- Tells a receipt printer where its print head is, by interrupting a light beam.
- One turn of the motor moves the head 1.6 mm. One pulse is needed every 0.2 mm.
- Motor shaft: 2.3 mm, with a knurl 2.45 mm across at its end. It runs at up to 8,600 rpm in both directions.
- Datum: the middle plane of the sensor's gap. The shaft ends 2 mm beyond it; the motor's rear boss, 10 mm across, starts 5.7 mm before it.
- The sensor's gap is 5 mm wide. Its arms stand from 6.2 to 14.2 mm below the shaft's axis, where the gap's floor lies.
- Infrared light; some grease and dust.
- 30,000 a year.

Eight slots answer the first question: 1.6 / 8 = 0.2 mm a pulse. The disc is moulded in black acetal, which blocks the beam, and slots and hub come out of the mould finished.

It is 24 mm across, so its rim hangs 5.8 mm deep between the sensor's arms and stays 2.2 mm off the gap's floor. At 1.2 mm thick it has 1.9 mm free on each side. The slots are 3.5 mm wide; at a radius of 9 mm the bars between them are also about 3.5 mm, so light and dark last equally long. They run out through the rim, so the beam's exact height matters little.

The hub extends the bore to 5 mm long and ends 1.3 mm from the motor's boss. The 2.24 mm bore is pressed over the knurl, which holds in both directions without a screw to unbalance the disc.

CAD program (CadQuery, mm):

```python
"""Timing disc. z = 0 is its face away from the motor, 0.6 mm beyond the middle of the sensor's gap; z runs towards the motor."""

import math
import cadquery as cq

TIMING_SLOTS = 8

disc = (
    cq.Workplane("XY")
    .circle(12)
    .extrude(1.2)
    .polarArray(10, 0, 360, TIMING_SLOTS)
    .rect(6, 3.5)
    .cutThruAll()
)

boss_top = 5.4 / 2 - (5 - 1.2) * math.tan(math.radians(1))
boss = (
    cq.Workplane("XZ")
    .polyline([(0, 1.2), (5.4 / 2, 1.2), (boss_top, 5), (0, 5)])
    .close()
    .revolve(360, (0, 0, 0), (0, 1, 0))
)

disc = disc.union(boss)
disc = disc.faces(">Z").workplane(origin=(0, 0, 0)).hole(2.24)  # pressed on the knurl of the motor's 2.3 shaft

result = disc
```
